For the hand crank of a portable pipe groover, 1,000 a year:
- It passes the crank's torque to a 57-tooth gear of module 2, 20°, profile shift −0.3, at 70 mm centres. The normal load is 23 N·m.
- x runs forward from the joint between gear housing and body. The gear's teeth lie from x = −28 to −12.5.
- The crank shaft is 12.65 mm in diameter and runs through in two flanged bushings, whose flanges face each other at x = −29.2 and x = 10.8.
- The pinion is joined to the shaft while both are in the housing, before the body goes on. The housing's rim ends at x = 0 and blocks any tool from the side behind that.
- In front of the joint the body leaves a 24 mm hole round the shaft.
- It must come off again for repair.

Seventy millimetres at module 2 leaves 13 teeth. At 20° that few would be undercut unless shifted by at least 0.24, so the +0.3 that matches the gear also keeps the roots full.

The join to the shaft has to lie in front of the housing's rim. I carry a 21 mm hub forward to x = 10.5 and cross-drill it at x = 3 for a 5 mm spring pin. The hole's edge is then 0.5 mm clear of the rim, so a press can drive the pin in and out. The pin sees 23 N·m / 12.65 mm = 1.8 kN on each side.

The hub is slimmer than the teeth's 22.2 mm root, so the hob runs out over it, and it turns freely in the 24 mm hole. The whole length of 39.5 mm leaves about 0.5 mm of float between the bushings' flanges.

The teeth are 17 mm long to cover the gear. The piece is C45, turned from bar, hobbed, and induction-hardened to 52 HRC.

CAD program (CadQuery, mm):

```python
"""Pinion, drawn about its own axis: z here is the brief's x, with 0 at the joint between gear housing and body."""

from math import acos, cos, degrees, pi, radians, sin, tan
import cadquery as cq

MODULE = 2
PINION_TEETH = 13
SHIFT = 0.3
BACKLASH = 0.15
PINION_X0, PINION_X1, PINION_END, PINION_HUB_D = -29, -12, 10.5, 21
PIN_D = 5
PIN_X = 3
CRANK_D = 12.7


def polar(r, angle):
    return cq.Vector(r * cos(radians(angle)), r * sin(radians(angle)), 0)


def teeth(count, shift):
    """An involute spur gear's outline, with a tooth on +x."""
    pitch, angle = MODULE * count / 2, radians(20)
    base, root, tip = pitch * cos(angle), pitch + MODULE * (shift - 1.25), tip_d(count, shift) / 2
    half = (MODULE * (pi / 2 + 2 * shift * tan(angle)) - BACKLASH) / (2 * pitch) + tan(angle) - angle
    start = max(base, root + 0.3 * MODULE)
    radii = [start + (tip - start) * (k / 5) ** 1.5 for k in range(6)]
    flank = [(r, degrees(half - tan(acos(base / r)) + acos(base / r))) for r in radii]
    foot = flank[0][1] + degrees(0.25 * MODULE / root)
    rising, falling = [cq.Edge.makeSpline([polar(r, side * t) for r, t in flank]) for side in (-1, 1)]
    tooth = [
        cq.Edge.makeTangentArc(rising.startPoint(), -rising.tangentAt(0), polar(root, -foot)),
        rising,
        cq.Edge.makeThreePointArc(rising.endPoint(), polar(tip, 0), falling.endPoint()),
        falling,
        cq.Edge.makeTangentArc(falling.startPoint(), -falling.tangentAt(0), polar(root, foot)),
        cq.Edge.makeLine(polar(root, foot), polar(root, 360 / count - foot)),
    ]
    return cq.Wire.assembleEdges(
        [
            edge.rotate(cq.Vector(0, 0, 0), cq.Vector(0, 0, 1), 360 * k / count)
            for k in range(count)
            for edge in tooth
        ]
    )


def tip_d(count, shift):
    return MODULE * (count + 2 + 2 * shift)


hub = (
    cq.Workplane("XY", origin=(0, 0, PINION_X1))
    .circle(PINION_HUB_D / 2)
    .extrude(PINION_END - PINION_X1)
    .faces(">Z")
    .chamfer(0.5)
)
bore = cq.Workplane("XY", origin=(0, 0, PINION_X0)).circle(CRANK_D / 2).extrude(PINION_END - PINION_X0)
pin_hole = cq.Workplane("YZ", origin=(-PINION_HUB_D, 0, PIN_X)).circle(PIN_D / 2).extrude(2 * PINION_HUB_D)

pinion = (
    cq.Workplane("XY")
    .add(teeth(PINION_TEETH, SHIFT))
    .toPending()
    .extrude(PINION_X1 - PINION_X0)
    .translate((0, 0, PINION_X0))
    .union(hub)
    .cut(bore)
    .cut(pin_hole)
)

result = pinion
```
